Design the piece that grips a 22 mm shaft (0/-0.013 mm) and passes its torque, without play, into a thin steel bellows.

Datum: the shaft's axis is Z, the outer end face z = 0.
- Key: 6 x 6 x 20 mm, DIN 6885-1, at +X.
- Screw: M8 x 20 cap screw parallel to X at y = 19.5, z = 8.6. Its head, 13 mm across and 8 high, seats at x = 4.5, faces +X and pulls 13 kN.
- Bellows: ends in a plain steel tube, 49.96 ±0.04 mm outside, from z = 20.7 to 25.7. Centre it within 0.1 mm and keep it round. The first fold swings as near as z = 27.2.

Torque is 25 Nm running, 50 Nm peak. It turns at 6,000 rpm, balanced with screw and half a key. Dry housing, 65 mm bore, -20 to 80 °C. At most 150 g. We need 4,000 a year.

The screw has to bend the metal round the shaft, while the bellows' seat must stay round. So I split the hub lengthwise and add a cross slit at z = 17.2, which frees two jaws from an inner ring. The cross slit stops 6 mm behind the axis, and torque passes through the metal left there.

A steel hub would be well over 150 g. 7075-T6 is light and yields at about 500 MPa, enough for jaws under 13 kN. I turn it from bar, so that bore and seat share one chucking, then broach, drill and saw it.

The rim is 57.2 mm, which just covers the screw head. The seat is a 50 mm recess, 6 mm deep: a 1.2 mm land centres the tube, and above it the wall stands back 0.15 mm for epoxy. The bore opens to 23 mm past the jaws, so the ring never touches the shaft. A blind 6 mm hole restores the balance.

The part in build123d (millimetres):

```python
"""Hub."""

from math import sqrt
from build123d import *

OD = 57.2
HUB_W, CLAMP_W = 26.7, 17.2
END_CHAMFER, INNER_CHAMFER, EDGE = 0.8, 1.2, 0.5
BORE, KEY_W, KEY_DEPTH = 22, 6, 2.8  # keyed hub 22, keyway to DIN 6885-1
RELIEF_D = 23  # only the jaws touch the shaft
RECESS_D, RECESS_DEPTH, CORNER_R = 50, 6, 0.4  # an open seat for the cuff, as the lathe cuts no face groove
PILOT_L, GLUE_LINE = 1.2, 0.15  # a land at the floor centres the cuff; above it the wall stands off for the epoxy
SLIT = 1.6
SAW_D = 100  # the slit's floor is this saw's arc, which leaves the jaws a bridge
WEB_Y = -6  # the cross slit ends here, behind the keyway
BALANCE_D, BALANCE_DEPTH, BALANCE_AT = 6, 14, (-15, 10)  # balances hub, screw and half of a 6 x 6 x 20 key (ISO 21940-32)
SCREW_D = 8
SCREW_Y, SCREW_Z, SEAT_X = 19.5, CLAMP_W / 2, 4.5
COUNTERBORE_D, LIP_R = 13.5, 0.25
CLEARANCE_D = 8.4
R = OD / 2
FLOOR_Z = HUB_W - RECESS_DEPTH
SLIT_DEPTH = CLAMP_W + SLIT / 2
SAW_Z = SLIT_DEPTH - SAW_D / 2
SAW_Y = sqrt((SAW_D / 2) ** 2 - SAW_Z**2) - (R - END_CHAMFER)  # the arc runs out at the far edge of the end face
SEAT = Plane((SEAT_X, SCREW_Y, SCREW_Z), x_dir=(0, 0, -1), z_dir=(1, 0, 0))

with BuildPart() as hub:
    with BuildSketch(Plane.XZ) as section:
        pilot, wall = RECESS_D / 2, RECESS_D / 2 + GLUE_LINE
        Polygon((BORE / 2, 0), (R, 0), (R, HUB_W), (wall, HUB_W), (wall, FLOOR_Z + PILOT_L + 2 * GLUE_LINE),
                (pilot, FLOOR_Z + PILOT_L), (pilot, FLOOR_Z), (RELIEF_D / 2, FLOOR_Z),
                (RELIEF_D / 2, CLAMP_W + (RELIEF_D - BORE) / 2), (BORE / 2, CLAMP_W), align=None)
        end_face, _, _, floor, _, _, inner_face = section.vertices().sort_by(Axis.X).group_by(Axis.Y)
        (bore_edge, end_rim), (relief_edge, corner), (mouth, inner_rim) = end_face, floor, inner_face
        chamfer(end_rim, END_CHAMFER)
        chamfer(inner_rim, INNER_CHAMFER)
        chamfer([bore_edge, relief_edge, mouth], EDGE)
        fillet(corner, CORNER_R)
    revolve(axis=Axis.Z)

    with BuildSketch():  # keyway
        Rectangle(BORE / 2 + KEY_DEPTH, KEY_W, align=(Align.MIN, Align.CENTER))
    extrude(amount=HUB_W, mode=Mode.SUBTRACT)

    with BuildSketch(SEAT):  # counterbore
        Circle(COUNTERBORE_D / 2)
    extrude(amount=R, mode=Mode.SUBTRACT)
    fillet(hub.edges(Select.LAST).filter_by(GeomType.BSPLINE), LIP_R)
    with BuildSketch(SEAT):  # clearance hole in the near jaw
        Circle(CLEARANCE_D / 2)
    extrude(amount=-SEAT_X, mode=Mode.SUBTRACT)
    with BuildSketch(SEAT):  # thread through the far jaw
        Circle(SCREW_D / 2)
    extrude(amount=-OD, mode=Mode.SUBTRACT)

    with BuildSketch(Plane.YZ):  # lengthwise slit
        with Locations((SAW_Y, SAW_Z)):
            Circle(SAW_D / 2)
            Rectangle(R, SAW_D, align=(Align.MIN, Align.CENTER))
    extrude(amount=SLIT / 2, both=True, mode=Mode.SUBTRACT)
    with Locations((0, WEB_Y, CLAMP_W)):  # cross slit
        Box(2 * OD, OD, SLIT, align=(Align.CENTER, Align.MIN, Align.MIN), mode=Mode.SUBTRACT)

    with BuildSketch(Plane.XY.offset(FLOOR_Z)):  # balancing hole; it ends in a flat bottom
        with Locations(BALANCE_AT):
            Circle(BALANCE_D / 2)
    extrude(amount=-BALANCE_DEPTH, mode=Mode.SUBTRACT)

result = hub.part
```
